- This wheel turns a levelling foot at the front of a laboratory balance. Each balance has two, so 8,000 are needed a year.
- Datum: the foot's axis at bench level, z up.
- Stud: steel M6 with a hexagon head, 10 mm across flats and 4 mm high. The head lies from z 4 to 8 mm and the 25 mm shank points up. The stud must turn with the wheel.
- Rubber pad: 12 mm across, narrowing to 10 mm at the bench, bonded under the wheel at z 2 mm.
- Base above: a recess 45 mm wide with its roof at z 20 mm. The body's side is 16.5 mm from the axis; nothing may reach further out than 30 mm.
- Travel: 3 mm up or down, turned by one finger from the side while the balance stands on it.
- Load: 30 N, half of 5 kg plus 10.8 N on the pan.
- Indoor use, wiped with 70% ethanol.

A finger has to reach the wheel from the side and turn it under 30 N. At 40 mm diameter it stands 3.5 mm out of the body. With an assumed friction of 0.6, the rubber pad resists with about 30 x 0.6 x 3.4 = 61 N mm, or some 3 N at the rim; the thread's friction comes on top. Eighteen flutes, 1.2 mm deep, give the finger its hold.

I mould it in glass-filled nylon directly over the stud's head. The hexagon then can't turn in the plastic, and nothing has to be assembled. There are 2 mm of nylon under the head, 3.5 mm above it and at least 2.5 mm round its corners.

Between hub and rim the wheel is cored from below. That leaves a 2.5 mm web and about 2.5 mm behind the flutes, so the walls cool evenly. The hub stands 1 mm lower than the rim, so only the pad touches the bench. The top lies at 11.5 mm, which leaves 8.5 mm to the recess's roof for 3 mm of travel.

The model, in build123d:

```python
"""Levelling wheel. A fluted levelling wheel, moulded over the head of its stud."""

from build123d import *

CUT = Mode.SUBTRACT
mould_draft = 1
wall = 2.5
wheel_d, wheel_z, wheel_h, wheel_flutes, flute_d = 40, 3, 8.5, 18, 4
stud_z, stud_l = 8, 25
wheel_pad = (12, 2)  # rubber


def outline(corners):
    """A sketch through corners (u, v) or (u, v, radius)."""
    with BuildSketch() as sketch:
        Polygon(*[c[:2] for c in corners], align=None)
        for u, v, r in (c for c in corners if len(c) > 2):
            fillet(sketch.vertices().sort_by_distance((u, v, 0))[0], r)
    return sketch.sketch


def discs(spots, d):
    with BuildSketch() as sketch:
        with Locations(*spots):
            Circle(d / 2)
    return sketch.sketch


def prism(sketch, start, end, taper=0, mode=Mode.ADD, plane=Plane.XY):
    """Extrudes a sketch from one level of a plane to another, narrowing by the taper."""
    solids = [Solid.extrude(face, (0, 0, abs(end - start))) for face in sketch.faces()]
    if taper:
        solids = [s.draft([f for f in s.faces() if abs(f.normal_at().Z) < 0.5], Plane.XY, taper) for s in solids]
    solids = [plane.offset(start) * (s if end > start else s.mirror(Plane.XY)) for s in solids]
    return solids[0] if mode == Mode.PRIVATE else add(solids, mode=mode)


def turned(corners, mode=Mode.ADD, at=(0, 0)):
    """Revolves a half section (r, z) about an upright axis."""
    add(Pos(*at) * revolve(Plane.XZ * outline(corners), Axis.Z, mode=Mode.PRIVATE), mode=mode)


def make_hexagon(flats, h, bore=0):
    with BuildPart() as nut:
        with BuildSketch():
            RegularPolygon(flats / 2, 6, major_radius=False)
            if bore:
                Circle(bore / 2, mode=CUT)
        extrude(amount=h)
    return nut.part


def make_stud():
    with BuildPart() as stud:
        add(make_hexagon(10, 4))
        prism(discs([(0, 0)], 6), 0, -stud_l)
    return stud.part


top = wheel_z + wheel_h
with BuildPart() as wheel:
    with BuildSketch() as rim_sketch:
        Circle(wheel_d / 2)
        with PolarLocations(wheel_d / 2 + flute_d / 5, wheel_flutes):
            Circle(flute_d / 2, mode=CUT)
    prism(rim_sketch.sketch, wheel_z, top, mould_draft)
    turned([(wheel_d / 2 + 1, top - 2), (wheel_d / 2 + 1, top), (wheel_d / 2 - 1, top)], CUT)
    prism(discs([(0, 0)], wheel_d - 7.5), wheel_z, top - wall, 2, CUT)
    prism(discs([(0, 0)], 17), top - wall, wheel_pad[1], 2)
    add(Pos(0, 0, stud_z) * Rot(180, 0, 0) * make_stud(), mode=CUT)

result = wheel.part
```
